One wall on each side joins the track frame of a stair-climbing truck to its raised drive housing. 800 a year, outdoors.

Positions are in mm from the hinge axis, rearward and up:
- Hinge sleeve, 24.8 diameter, welded in at (0, 0).
- Heel roller's M10 bolt at (27, -69). Track teeth run round it from radius 28 (tips) to 34 (roots), and need side guidance.
- Drive shaft at (197, 85). A bearing housing with a 60 pilot sits there. The nose line falls forward from it at 39 degrees.
- Housing screws M6, down and above that line: (30, -27), (30, 27), (139, 3), (139, 23). The second pair is used on the right only.
- M8 screws at (-20, -78.5) and (68, -48).
- Rail, 25 high, top at -66, ending at -6. Cross member's rear face at -149.
- Ramp tube, 25 high, from 196 to 54 down the nose line, its underside 35 below that line.
- A U-shaped cover, outer radius 48, centred 2 down and 2 above the shaft. The bulkhead that closes it is welded between the walls, its outer face 168 down from that centre.

Load: 430 N m from the rail.

All the interfaces lie in one plane, so a flat plate can carry them. I laser-cut it from 5 mm S355 and weld it to rail, ramp, cross member and bulkhead. No bends are needed.

The rail's 430 N m decides the front. The plate runs forward as a gusset to the cross member, which gives 143 mm of weld along the rail. At the inner corner, 28 mm ahead of the hinge, it is 52 mm high. Alone it would see 430,000 / (5 x 52² / 6) = 191 MPa there, and the rail still helps. That corner has a 20 mm radius.

Around the heel the edge follows a 33 mm radius. It covers nearly the full height of the teeth and stays inside their roots. At the top it follows the cover's 48 mm radius, so the two end flush.

The pilot hole is 60.3, since the housing is located after welding. All four housing holes are cut in every wall, so one blank serves both sides, and the left one's spare pair is plugged.

The model, in build123d:

```python
"""Nose wall, from the side: X runs rearward and Y up, and the origin lies 140 below the hinge axis."""

import math
from build123d import *

PULLEY_TEETH = 12
TOOTH_PITCH = 25
TOOTH_TIP = -7
PITCH_R = PULLEY_TEETH * TOOTH_PITCH / (2 * math.pi)
SOLE_Z = 43  # the teeth of the lower run slide at this height
HINGE_Z = 140
HEEL_R = 28
HEEL_Y = 27
JOURNAL_SEAT = 25
RAMP, RAMP_LEN = 39, 229  # the nose's slope, and its length from heel roller to drive shaft
RAMP_SOLE = PITCH_R + TOOTH_TIP
ALONG = Vector(math.cos(math.radians(RAMP)), math.sin(math.radians(RAMP)))  # up the nose
ACROSS = Vector(-ALONG.Y, ALONG.X)
HINGE = Vector(0, HINGE_Z)
HEEL = Vector(HEEL_Y, SOLE_Z + HEEL_R)
DRIVE = HEEL + ALONG * RAMP_LEN + ACROSS * (RAMP_SOLE - HEEL_R)
RAIL_H = 25
TUBE_R = 3
STRIP_T = 6
RAIL_Z = SOLE_Z + STRIP_T
RAIL_TOP, RAIL_MID = RAIL_Z + RAIL_H, RAIL_Z + RAIL_H / 2
RAMP_UNDER = STRIP_T - RAMP_SOLE
BEARER_W = 60
BEARER_Y = -179
WALL_T = 5
HINGE_BOSS_R = 19
SKIRT_R = 33
SKIRT_FRONT = -3
GUSSET_TIP, GUSSET_KNEE, GUSSET_R = BEARER_Y + BEARER_W / 2, (-28, 104), 20  # each nose wall runs forward to the bearer, welded along the rail above and below
PLATE_ON_RAIL, PLATE_ON_RAMP = -20, 184  # the M8 screws: one counted rearward from the hinge, one down the nose from the drive shaft
NOSE_R, NOSE_LEN, NOSE_SET = 48, 168, 2  # the housing's round end lies so far down and up from the shaft, 8 behind the track's back
HOUSING_PILOT = 60
HOUSING_SCREWS = [(30, -27), (30, 27)]
TORQUE_SCREWS = [(139, 3), (139, 23)]
CLEAR = {3: 3.4, 4: 4.5, 5: 5.5, 6: 6.6, 8: 9, 10: 10.5}  # clearance holes


def nose(down, up=0):
    """The point so far down the nose from the drive shaft, and so far above its middle line."""
    return DRIVE - ALONG * down + ACROSS * up


def shell(down=0, up=0):
    """Likewise, from the middle of the housing's round end."""
    return nose(down + NOSE_SET, up + NOSE_SET)


def around(centre, radius, angle):
    return centre + Vector(radius, 0).rotate(Axis.Z, angle)


def tangent(point, centre, radius, hand):
    """Where a line from point touches a circle; hand chooses one of the two."""
    ray = Vector(point) - centre
    return centre + (ray.normalized() * radius).rotate(Axis.Z, hand * math.degrees(math.acos(radius / ray.length)))


def corners(sketch, *points):
    return [sketch.vertices().sort_by_distance(Vector(p))[0] for p in points]


SKIRT_UP = HEEL_R - RAMP_SOLE - SKIRT_R
PLATE_SCREWS = [Vector(PLATE_ON_RAIL, RAIL_MID), nose(PLATE_ON_RAMP, RAMP_UNDER + RAIL_H / 2)]
WALL_SCREWS = [nose(*point) for point in (*HOUSING_SCREWS, *TORQUE_SCREWS)]

front = tangent(GUSSET_KNEE, HINGE, HINGE_BOSS_R, -1)
shoulder = shell(NOSE_LEN + 4, NOSE_R)
rear = tangent(shoulder, HINGE, HINGE_BOSS_R, 1)
with BuildPart() as wall:
    with BuildSketch() as outline:
        with BuildLine():
            Polyline(front, GUSSET_KNEE, (GUSSET_TIP, RAIL_TOP), (GUSSET_TIP, RAIL_Z + TUBE_R), (SKIRT_FRONT, RAIL_Z + TUBE_R), (SKIRT_FRONT, HEEL.Y - SKIRT_R), around(HEEL, SKIRT_R, -90))
            RadiusArc(around(HEEL, SKIRT_R, -90), nose(RAMP_LEN, SKIRT_UP), -SKIRT_R)
            Polyline(nose(RAMP_LEN, SKIRT_UP), shell(NOSE_LEN + 4, -NOSE_R), shell(0, -NOSE_R))
            ThreePointArc(shell(0, -NOSE_R), shell(-NOSE_R), shell(0, NOSE_R))
            Polyline(shell(0, NOSE_R), shoulder, rear)
            ThreePointArc(rear, around(HINGE, HINGE_BOSS_R, 120), front)
        make_face()
        fillet(corners(outline, GUSSET_KNEE), GUSSET_R)
        for d, places in ((JOURNAL_SEAT, [HINGE]), (CLEAR[10], [HEEL]), (CLEAR[8], PLATE_SCREWS), (HOUSING_PILOT + 0.3, [DRIVE]), (CLEAR[6], WALL_SCREWS)):
            with Locations(*places):
                Circle(d / 2, mode=Mode.SUBTRACT)
    extrude(amount=WALL_T)

result = wall.part
```
